Two of these stiffen the 6 mm floor of a welded steel hull that is tested at 10 bar, and also carry its battery and trays; 80 are needed a year. Each stands 75 mm from the hull's centreline, the sides being 217 mm from it, and passes through bulkheads 8 mm thick centred at 0 and 250 mm (lengths run rearward, heights from the floor's inner face). The floor is flat from -311 to 662, then rises to the bow's top at (-418, 197) and by a 45 degree slope to the stern at 709, with bends of 9 mm inside radius; battery and front tray rest at height 32 up to 214, the rear tray at 46 from 288 on, the trays being held by M5 screws at 41 and 129, and at 298, 415, 532 and 664.

The rib has to hold a 146 mm strip of floor against 1 MPa and offer two seat levels, so one upright plate does both. It is laser-cut from 10 mm S355, which leaves room for the M5 threads in its edge.

- Rear bay: 46 mm high, 409 mm long. With the floor as its flange and fixed ends it sees about 283 MPa.
- Front bay: 32 mm high, 307 mm long, about 300 MPa. Both full sections stay under the 355 yield, but no end is quite rigid, so the pressure test has to confirm it.
- The last thread is at 640, not at the brief's 664. There it would lie at the rear bay's end and take half the edge's width, 12 mm deep, and the same sum gives about 396 MPa, which is over the yield. At 640 it gives about 272. The rear tray's designer is asked to move the hole above it forward by the same 24 mm.
- The top edge ramps from 32 to 46 mm between 220 and 240, in the gap between the trays.
- The rib runs on up bow and stern to the flange, 32 mm deep at the bow and 20 at the stern, so those plates are stiffened too.
- The three outer corners are cut off by 8 mm, which clears the floor's bends.
- The threads are 12 mm deep and are tapped after welding, when the seats are in their final place.

The model, in OpenSCAD:

```openscad
// Keel rib. x runs rearward and y up, both from the whole hull's origin: the brief's zero for lengths is at x = -100, its zero for heights at y = 128. z runs across, from the rib's middle.

$fn = 96;
eps = 0.01;

PITCH = 0.8;  // ISO coarse thread, M5
FLOOR_T = 6;
BELLY = 122;
FLANGE_Z = 325;
HULL_FRONT = -525;
BOW_FOOT = -415;
HULL_REAR = 615;
STERN_CUT = 50;
HULL_LINE = [
    [HULL_FRONT, FLANGE_Z],
    [BOW_FOOT, BELLY],
    [HULL_REAR - STERN_CUT, BELLY],
    [HULL_REAR, BELLY + STERN_CUT],
    [HULL_REAR, FLANGE_Z]
];
FLOOR_Z = BELLY + FLOOR_T;
KEEL_T = 10;
KEEL_LOW = 32;
KEEL_HIGH = 46;
KEEL_STERN = 20;
KEEL_RAMP = [120, 140];
TRAY_Z = FLOOR_Z + KEEL_LOW;
DRIVE_TRAY_Z = FLOOR_Z + KEEL_HIGH;
MAIN_TRAY_FEET = [-15 - 88 / 2, -15 + 88 / 2];
DRIVE_TRAY_FEET = [198, 315, 432, 540];  // the last keeps clear of the rear bay's end, where the rib is stressed most

function xy(p) = [p[0], p[1]];
function unit(v) = v / norm(v);
function inward(a, b) = unit([a[1] - b[1], b[0] - a[0]]);

// A corner [u, v, c] becomes a chamfer of c.
function bevelled(corners) =
    let (n = len(corners))
    [for (k = [0 : n - 1])
        let (corner = corners[k], here = xy(corner))
        each len(corner) > 2
            ? [for (other = [corners[(k + n - 1) % n], corners[(k + 1) % n]])
                here + unit(xy(other) - here) * corner[2]]
            : [here]];

// A flat outline with each edge moved inward by its amount.
function inset(corners, amounts) =
    let (n = len(corners))
    [for (k = [0 : n - 1])
        let (
            before = (k + n - 1) % n,
            n0 = inward(corners[before], corners[k]),
            n1 = inward(corners[k], corners[(k + 1) % n]),
            a0 = amounts[before],
            a1 = amounts[k],
            c = n0 * n1
        )
        corners[k] + (n0 * (a0 - c * a1) + n1 * (a1 - c * a0)) / (1 - c * c)];

// The hull's line from the bow's top to the stern's, so far inside bow, floor, stern foot and stern.
function within_hull(depths) =
    inset(HULL_LINE, concat([for (depth = depths) FLOOR_T + depth], [0]));

// Hole from level y downward.
module bore(d, y, depth) {
    translate([0, y + eps, 0])
        rotate([90, 0, 0])
            cylinder(d = d, h = depth + eps);
}

// Blind threads from level y downward, with the tap drill two pitches deeper.
module tapped(m, y, depth, spots) {
    for (x = spots)
        translate([x, 0, 0]) {
            bore(m, y, depth);
            bore(m - PITCH, y, depth + 2 * PITCH);
        }
}

// stiffens bow, floor and stern, and carries battery and trays
module keel_rib() {
    outer = within_hull([0, 0, 0, 0]);
    low = within_hull([KEEL_LOW, KEEL_LOW, KEEL_LOW, KEEL_LOW]);
    high = within_hull([KEEL_HIGH, KEEL_HIGH, KEEL_STERN, KEEL_STERN]);

    difference() {
        linear_extrude(height = KEEL_T, center = true)
            polygon(bevelled([
                outer[0],
                for (k = [1 : 3]) [outer[k][0], outer[k][1], 8],
                outer[4],
                high[4], high[3], high[2],
                [KEEL_RAMP[1], DRIVE_TRAY_Z],
                [KEEL_RAMP[0], TRAY_Z],
                low[1], low[0]
            ]));
        tapped(5, TRAY_Z, 12, MAIN_TRAY_FEET);
        tapped(5, DRIVE_TRAY_Z, 12, DRIVE_TRAY_FEET);
    }
}

keel_rib();
```
